A quadcopter's body is a sandwich, and this is its lower skin: it clamps four 10 mm square arms against a like-sized plate 10 mm away, and the folded landing legs rest on it. Measured from the centre, u outward along each diagonal arm and v across, M2 screws enter standoffs at (43.5, ±11.8) and (82, ±6.8), and M2 bolts pass at (44, −2.4) and (50.5, −2.4). On every arm a pair of foam rollers, 21 mm in diameter and 16.6 long, comes to rest with its axis at u 36 and its middles at v ±15.5, after being pressed in by about 0.6 mm for a moment. Landings put 9 N on each arm at u 178; 1,000 plates a year.

Two jobs shape this plate: clamping the arms over a good length, and giving eight rollers something flat to lie on.

It is routed from 1.5 mm phenolic laminate. Its own four arms reach to u 87.5, just past the outer standoffs, and taper from about 31 to 20 mm as the standoffs close in. On landing each of the craft's arms levers over the other plate's end, and its root presses on this plate with 9 × 91 / 40 = 20 N, which the root bolts hold.

Between the arms the waist is 82 mm across. That carries nearly the whole length of every tyre; a plate cut back to the arms' own width would leave the tyres' outer ends hanging in the air.

The 24 screw holes are 2.2 mm, for M2. The plate also has a 7 mm centre hole, cross slots 2.5 mm wide, small round holes, and two windows of 4.5 × 6 mm over each arm.

The model, in CadQuery:

```python
"""Belly plate, drawn upside down: the face at z = 0 lies on the arms, and the rollers rest on the top one."""

import math
import cadquery as cq

ARMS = (45, 135, 225, 315)
M2_CLEAR = 2.2
PLATE = 1.5
WAIST = 41
ROOT_HALF = 15.3
ROOT_U = WAIST * math.sqrt(2) - ROOT_HALF
PLATE_ARM = [(ROOT_U, -ROOT_HALF, 4), (84.5, -9.8, 3), (87.5, -3, 3), (87.5, 3, 3), (84.5, 9.8, 3), (ROOT_U, ROOT_HALF, 4)]
INNER_POST, OUTER_POST = (43.5, 11.8), (82, 6.8)
ROOT_BOLTS, ROOT_BOLT_V = (44, 50.5), -2.4  # off the arm's middle, where the rod that works the leg runs
CENTRE_HOLE, SMALL_HOLE, SMALL_PITCH = 7, 2, (9.5, 20.5)
SLOT = 2.5
BELLY_SLOTS = [(0, 12.5, 26), (7.2, 10, 29), (14.4, 15, 24), (22.5, 10, 25)]  # y, inner x, outer x
BELLY_PINHOLE = (8.5, 26.5)
TIE_WINDOWS, TIE_WINDOW, ARM_PINHOLE_U = (56, 71.5), (4.5, 6), 63


def polar(radius, angle, centre=(0, 0)):
    return (centre[0] + radius * math.cos(math.radians(angle)), centre[1] + radius * math.sin(math.radians(angle)))


def bearing(start, end):
    return math.degrees(math.atan2(end[1] - start[1], end[0] - start[0]))


def turned(point, angle):
    return (*polar(math.hypot(*point[:2]), bearing((0, 0), point) + angle), *point[2:])


POSTS = [(u, side * v) for u, v in (INNER_POST, OUTER_POST) for side in (1, -1)]
ROOT_HOLES = [(u, ROOT_BOLT_V) for u in ROOT_BOLTS]


def on_all_arms(points):
    return [turned(point, arm) for arm in ARMS for point in points]


def rounded_plate(corners, thickness):
    """A plate through corners (x, y, radius)."""
    body = cq.Workplane("XY").polyline([c[:2] for c in corners]).close().extrude(thickness)
    for radius in sorted({c[2] for c in corners if c[2]}):
        edges = [
            body.edges(cq.selectors.NearestToPointSelector((x, y, thickness / 2))).val()
            for x, y, r in corners
            if r == radius
        ]
        body = body.newObject(edges).fillet(radius)
    return body


plate = rounded_plate(on_all_arms(PLATE_ARM), PLATE)

for y, inner, outer in BELLY_SLOTS:
    slots = (
        cq.Workplane("XY")
        .rarray(inner + outer, 2 * y or 1, 2, 2 if y else 1)
        .slot2D(outer - inner, SLOT)
        .extrude(PLATE)
    )
    plate = plate.cut(slots)

for u in TIE_WINDOWS:
    windows = (
        cq.Workplane("XY")
        .polarArray(u, ARMS[0], 360, len(ARMS))
        .rect(*TIE_WINDOW)
        .extrude(PLATE)
        .edges("|Z")
        .fillet(1)
    )
    plate = plate.cut(windows)

holes = (
    cq.Workplane("XY")
    .circle(CENTRE_HOLE / 2)
    .extrude(PLATE)
    .rarray(*SMALL_PITCH, 2, 2)
    .circle(SMALL_HOLE / 2)
    .extrude(PLATE)
    .rarray(2 * BELLY_PINHOLE[0], 2 * BELLY_PINHOLE[1], 2, 2)
    .circle(SMALL_HOLE / 2)
    .extrude(PLATE)
    .polarArray(ARM_PINHOLE_U, ARMS[0], 360, len(ARMS))
    .circle(SMALL_HOLE / 2)
    .extrude(PLATE)
    .pushPoints(on_all_arms(POSTS + ROOT_HOLES))
    .circle(M2_CLEAR / 2)
    .extrude(PLATE)
)

result = plate.cut(holes)
```
